- One sheet of a servo motor's stator stack, 110 mm long. It guides the field and carries the coils. All radii are from the shaft's axis.
- Rotor: ten poles, 62.6 mm outside, 3,000 rpm rated, 4,000 at most.
- Winding: 12 coils, one round each tooth, 54 turns of 1.06 mm wire, about 1.16 over its enamel. A needle 2.4 mm wide lays them and needs a 2.8 mm lane between two coils.
- Each slot also holds a 0.5 mm liner and, at its mouth, a 1 mm wedge.
- Housing: aluminium, bore 125 JS7, which may be warmed to 180 °C for assembly. The stack must not turn under 60 N m, even at 110 °C.
- Two leads of 1.4 mm pass along the outside of the stack.
- Sheets for 5,000 stacks a year.

At 3,000 rpm ten poles give 250 Hz, so iron loss matters. The sheet is low-loss M270-35A, 0.35 mm thick, and 314 of them make the stack. More than 1.5 million a year justify a progressive die.

- The 64 mm bore leaves a 0.7 mm running gap.
- Teeth are 10.5 mm wide with parallel sides. Apart from the notch, the ring behind them is 5.7 mm deep at its thinnest, behind the middle of a slot. That is more than half a tooth, since each tooth's flux splits two ways.
- The slot, from 33.5 to 55 mm off the axis as measured along a tooth (its floor reaches radius 56.9 at the middle), leaves each coil side about 93 mm² beside the needle's lane. 54 turns laid square need about 73.
- The slot's mouth is 3 mm, so the 2.4 mm needle passes.
- The outside is 125.26 mm. The housing opens by about 0.47 mm at 180 °C and lets the stack in; cold, it grips by 0.26 mm.
- The notch for the leads, 5 x 3 mm, lies behind the middle of a tooth, where the flux parts and little crosses it.

The model, in FreeCAD:

```python
"""Stator lamination."""

import math
import FreeCAD as App
import Part
from FreeCAD import Vector

SHEET_T = 0.35
TEETH = 12
STATOR_OD, STATOR_BORE = 125, 64
SHRINK = 0.26  # the warm housing outgrows the stack, and still grips it at 110 °C
TOOTH_W, SHOE_AT, YOKE_AT, SLOT_MOUTH, SLOT_R = 10.5, 33.5, 55, 3, 0.5
NOTCH_W, NOTCH_DEEP, NOTCH_R = 5, 3, 0.3  # way of the two leads
HALF_PITCH = 180 / TEETH
Z = Vector(0, 0, 1)


def tan(degrees):
    return math.tan(math.radians(degrees))


def turned(x, y, degrees):
    c, s = math.cos(math.radians(degrees)), math.sin(math.radians(degrees))
    return x * c - y * s, x * s + y * c


def outline(corners):
    """A face from corners (x, y, radius)."""
    points = [Vector(x, y, 0) for x, y, r in corners]
    bends = []
    for i, (x, y, r) in enumerate(corners):
        p = points[i]
        if not r:
            bends.append((p,))
            continue
        a = (points[i - 1] - p).normalize()
        b = (points[(i + 1) % len(points)] - p).normalize()
        half = a.getAngle(b) / 2
        start, end = p + a * (r / math.tan(half)), p + b * (r / math.tan(half))
        middle = p + (a + b).normalize() * (r / math.sin(half) - r)
        bends.append((start, middle, end))
    edges = []
    for i, bend in enumerate(bends):
        edges.append(Part.LineSegment(bends[i - 1][-1], bend[0]).toShape())
        if len(bend) == 3:
            edges.append(Part.Arc(*bend).toShape())
    return Part.Face(Part.Wire(edges))


def slot_corners():
    """One slot, between the tooth on +x and the next; it runs on into the bore."""
    def mouth(u):
        return u, u * tan(HALF_PITCH) - SLOT_MOUTH / 2 / math.cos(math.radians(HALF_PITCH))
    half = [(*mouth(STATOR_BORE / 2 - 3), SLOT_R), (*mouth(SHOE_AT), 0), (SHOE_AT, TOOTH_W / 2, SLOT_R), (YOKE_AT, TOOTH_W / 2, SLOT_R)]
    return half + [(YOKE_AT, YOKE_AT * tan(HALF_PITCH), 0)] + [(*turned(u, -v, 2 * HALF_PITCH), r) for u, v, r in reversed(half)]


sheet = Part.makeCylinder((STATOR_OD + SHRINK) / 2, SHEET_T)

# the seam of the bore lies in a slot mouth
bore = Part.makeCylinder(STATOR_BORE / 2, SHEET_T).rotated(Vector(0, 0, 0), Z, HALF_PITCH)

slot = outline(slot_corners()).extrude(Z * SHEET_T)
slots = [slot.rotated(Vector(0, 0, 0), Z, i * 360 / TEETH) for i in range(TEETH)]

x0, x1 = STATOR_OD / 2 - NOTCH_DEEP, STATOR_OD / 2 + NOTCH_DEEP
notch = outline([
    (x0, -NOTCH_W / 2, NOTCH_R),
    (x1, -NOTCH_W / 2, NOTCH_R),
    (x1, NOTCH_W / 2, NOTCH_R),
    (x0, NOTCH_W / 2, NOTCH_R),
]).extrude(Z * SHEET_T)

result = sheet.cut([bore, notch] + slots)
Part.show(result)
```
